The front end of a sealed radar boom needs a closing cap. The boom hangs under a survey aircraft, near the ground, in rain, dust and mud.

- It closes a PVC collar with a 30 mm bore and a flat end face 48 mm across. The joint is permanent and must keep water out.
- A bought membrane vent lets the boom follow the air pressure. It is glued into an 8 mm hole, has a 10 mm flange that needs a flat seat, and should sit below the middle so that water runs off it.
- No metal, since antennas lie behind it.
- The cap may stand out by up to 40 mm.
- 2,000 a year.

The collar is PVC and the joint is permanent, so the cap is PVC too: solvent cement then welds the two into one. It is a round, shallow shape with no undercut, which a two-plate mould makes complete, including the vent's hole.

A skirt 8 mm long enters the collar's bore. It tapers from 14.95 to 14.85 mm in radius, so it starts easily and leaves a thin film for the cement. A flange 38 mm across lands on the collar's face, sets the depth and covers the joint.

The front stands out only 8 mm and is 2.6 mm thick. It is flat to 12 mm from the middle. The 8.1 mm vent hole lies 7 mm below the middle, so the vent's 10 mm flange just fits on the flat. The edge is rounded off to shed mud.

CAD program (FreeCAD, mm):

```python
"""Nose dome. z = 0 on the collar's end face, +z out of the boom; +x points down when fitted."""

import math

import FreeCAD as App
import Part
from FreeCAD import Vector

BOND = 0.1  # play of a bonded round seat
DOME_PROFILE = [(13.1, -8), (14.85, -8), (14.95, 0), (15, 3), (16.4, 3), (16.6, 0), (19, 0), (18, 6, 4), (12, 8), (0, 8), (0, 5.4), (12.9, 5.4, 1.5)]
BREATHER_D, BREATHER_DROP = 8, 7


def outline(points):
    """A closed outline; a third number rounds that corner."""
    places = [Vector(p[0], 0, p[1]) for p in points]
    corners = []
    for i, corner in enumerate(places):
        if len(points[i]) < 3:
            corners.append([corner])
            continue
        radius = points[i][2]
        before = (places[i - 1] - corner).normalize()
        after = (places[(i + 1) % len(places)] - corner).normalize()
        half = before.getAngle(after) / 2
        setback = radius / math.tan(half)
        middle = (before + after).normalize() * (radius / math.sin(half) - radius)
        corners.append([corner + before * setback, corner + middle, corner + after * setback])

    edges = []
    for corner, following in zip(corners, corners[1:] + corners[:1]):
        if len(corner) == 3:
            edges.append(Part.Arc(*corner).toShape())
        edges.append(Part.LineSegment(corner[-1], following[0]).toShape())
    return Part.Face(Part.Wire(edges))


def turned(profile):
    return outline(profile).revolve(Vector(0, 0, 0), Vector(0, 0, 1), 360)


dome = turned(DOME_PROFILE)
breather = Part.makeCylinder((BREATHER_D + BOND) / 2, 10, Vector(BREATHER_DROP, 0, 0))

result = dome.cut(breather)
Part.show(result)
```
